Design the gear case that is also the left wheel's trailing arm on a robot vacuum. Sizes are y forward and z up from the floor under the axle. Depth counts outboard from the case's wheel-side face.

The arm swings 26° down about a 4 × 65 steel pin at (60, 25), between housing walls at depths −39.1 and 20.1. The axle is at (0, 35), in a bush 8 × 11 × 8 from depth −5.7. From there a line rises 11° forward. On it sit two idlers on 2 × 14 pins, at 24 and 42.3 mm, and the motor at 55.8 mm: spigot 6.4, M3 holes 8.5 to either side, mounted on the wheel side. The largest gear is 39.5 across, and the gears fill depths 2.2 to 13.1. A cover closes the outboard side.

A stop in the housing meets the arm at z 57.4, above the axle. Near full drop the arm must press a switch plunger at (44.5, 67.2), depth 1.5. Wheel load is 11 N, centred at depth −10.3; peak torque 0.5 N·m. Hair and dust everywhere. 100,000 a year.

Making the gear case the arm saves a separate lever and keeps the gear centres in one piece. It is an ABS tub 13.3 deep with a 2 mm floor. Its radius round the axle is 22.4, which leaves about 1 mm round the largest gear and puts its top exactly on the stop at z 57.4.

The wheel's load sits to one side, so the pivot needs length. A tube 58.4 long fills the housing with 0.4 mm free at each end. The hole is drilled to 3.95, so it grips the pin in its outboard 15 mm. Further in it is cored wider, so the pin has only those 15 mm to push through, and then turns with the arm. It still needs a press: 0.05 to 0.06 mm of interference gives about 17 MPa on 190 mm², which at a friction of 0.2 to 0.3 takes 650 to 970 N. The tube passes that force to the housing wall at depth −39.1, which must be backed up meanwhile.

The bush sits in a boss that reaches 7 mm towards the wheel, close to the load. Blind holes grip each idler pin over 3 mm. A finger 3 thick rises above the pivot. As the wheel drops it swings back and presses the switch at about 24°. Three bosses take the cover's screws.

The part in CadQuery (millimetres):

```python
"""Left arm case. x is forward and y up, from the floor under the axle. It is drawn as the right arm's case, with depth along +z; the mirroring at the end turns depth to -z."""

import math
import cadquery as cq

WALL, DRAFT, LAND = 2.2, 0.6, 2.9
CORNER = 1
CLEAR = 3.2
SMALL_PILOT = 1.75
SMALL_BOSS = 5.4
STAGES = ((0.5, 12, 42), (0.6, 13, 48), (0.8, 12, 48))
SPANS = [m * (a + b) / 2 for m, a, b in STAGES]
SECOND_U, FIRST_U, MOTOR_U = SPANS[2], SPANS[2] + SPANS[1], sum(SPANS)  # from the output
CASE_R, CASE_NOSE_R, CASE_H, CASE_WALL, PLATE = 22.4, 13.5, 13.3, 1.8, 2
KEY_FROM = -7.3
MOTOR_HOLES = 8.5
PIN_GRIP = 3
FIRST_PIN_Z = 0.6
SECOND_PIN_Z = -1
WHEEL_R = 35
ARM_X = 125.3
ARM_RISE = 11
PIVOT = (60, 25)
HORN = (65, 68)
PIVOT_BORE = 3.95  # drilled, tight on the pin
ARM_SCREWS = ((-18, 50.5), (33, 21.5), (64.5, 56.5))  # x, y
HOUSING_X = (84, 102, 147.6)
FINGER_T = 3


def polar(radius, angle, about=(0, 0)):
    return about[0] + radius * math.cos(math.radians(angle)), about[1] + radius * math.sin(math.radians(angle))


AXLE = (0, WHEEL_R)
ARM_SECOND, ARM_FIRST, ARM_MOTOR = (polar(u, ARM_RISE, AXLE) for u in (SECOND_U, FIRST_U, MOTOR_U))


def disc(d, centres, z0, z1, draft=DRAFT):
    """Discs from z0 to z1; their sides lean in by the draft on the way."""
    return cq.Workplane("XY", origin=(0, 0, z0)).pushPoints(centres).circle(d / 2).extrude(z1 - z0, taper=draft)


def link(a, ra, b, rb, z0, z1, draft=DRAFT):
    """Two circles and the tangents between them, from z0 to z1."""
    way = math.degrees(math.atan2(b[1] - a[1], b[0] - a[0]))
    lean = math.degrees(math.acos((ra - rb) / math.dist(a, b)))
    return (
        cq.Workplane("XY", origin=(0, 0, z0))
        .moveTo(*polar(ra, way + lean, a))
        .threePointArc(polar(ra, way + 180, a), polar(ra, way - lean, a))
        .lineTo(*polar(rb, way - lean, b))
        .threePointArc(polar(rb, way, b), polar(rb, way + lean, b))
        .close()
        .extrude(z1 - z0, taper=draft)
    )


def lead_in(d, centres, mouth, depth):
    """A chamfer at the mouth of holes that go on from there by the depth's sign."""
    return disc(d + 2 * abs(depth), centres, mouth, mouth + 1.2 * depth, 45)


ARM_MOTOR_SCREWS = [polar(MOTOR_HOLES, ARM_RISE + a, ARM_MOTOR) for a in (90, -90)]
PIVOT_END, PIVOT_LEAD = HOUSING_X[2] - WALL - 0.4 - ARM_X, 0.6
PIVOT_FOOT = HOUSING_X[0] + WALL + 0.4 - ARM_X

# the pivot's boss and rib, and the finger that presses the drop switch
case = (
    link(PIVOT, 5, (PIVOT[0] - 3, PIVOT[1] + 12), 7, 0, PLATE, 2)
    .union(link((HORN[0] - 7, 52), 7.5, HORN, 3, 0, FINGER_T))
    .union(disc(9, [PIVOT], PLATE, PIVOT_END))
    .union(disc(9, [PIVOT], 0, PIVOT_FOOT))
    .union(
        cq.Workplane("XY", origin=(PIVOT[0] - 0.7, PIVOT[1] + 6, PLATE))
        .rect(3.6, 7)
        .extrude(CASE_H - 0.3 - PLATE, taper=DRAFT)
    )
)

# the tub of the gear case, with the cover's bosses
pocket = (
    link(AXLE, CASE_R - CASE_WALL + 0.15, ARM_MOTOR, CASE_NOSE_R - CASE_WALL + 0.15, CASE_H, PLATE)
    .faces("<Z")
    .edges()
    .fillet(CASE_WALL / 2)
)
case = (
    case.union(link(AXLE, CASE_R, ARM_MOTOR, CASE_NOSE_R, 0, CASE_H))
    .union(disc(SMALL_BOSS, ARM_SCREWS, 0, CASE_H))
    .cut(pocket)
)

# the output's seat, a straight land at the shoulder behind a drafted lead-in
case = (
    case.union(disc(14.4, [AXLE], 0, KEY_FROM + 0.3))
    .cut(disc(11 - 0.05, [AXLE], -5.7, -5.7 + LAND, 0))  # bush ISO 2795 8x11x8
    .cut(disc(11 + 0.8, [AXLE], PLATE, -5.7 + LAND, 3))
    .cut(disc(9, [AXLE], -5.7, KEY_FROM, 3))
)

# the idlers' pin holes
case = case.union(disc(5, [ARM_FIRST], PLATE, FIRST_PIN_Z + PIN_GRIP, 0))
for pin, foot in ((ARM_FIRST, FIRST_PIN_Z), (ARM_SECOND, SECOND_PIN_Z)):
    boss = disc(5, [pin], 0, foot - 1.2, 0).cut(disc(25.2, [ARM_MOTOR], 0, foot - 1.2, 0))
    case = (
        case.union(boss)
        .cut(disc(1.97, [pin], foot, foot + PIN_GRIP, 0))
        .cut(lead_in(1.97, [pin], foot + PIN_GRIP, -0.3))
    )

# cored holes for thread-forming screws, a little wider at the mouth
case = case.cut(disc(SMALL_PILOT + 0.1, ARM_SCREWS, CASE_H, PLATE))

# the inside corner around the output's boss
case = case.edges("%CIRCLE").edges(cq.selectors.NearestToPointSelector((*AXLE, 0))).fillet(CORNER)

case = (
    case.cut(disc(5.4, [PIVOT], PIVOT_FOOT, 4))
    .cut(disc(PIVOT_BORE, [PIVOT], 0, 30, 0))
    .cut(lead_in(PIVOT_BORE, [PIVOT], PIVOT_END, -PIVOT_LEAD))
    .cut(disc(6.5, [ARM_MOTOR], 0, PLATE, 0))
    .cut(disc(CLEAR, ARM_MOTOR_SCREWS, 0, PLATE, 0))
    .cut(disc(6.2, ARM_MOTOR_SCREWS, PLATE, PLATE + CORNER, 0))  # the screws' heads bear flat beside the fillet
)

result = case.mirror("XY")
```
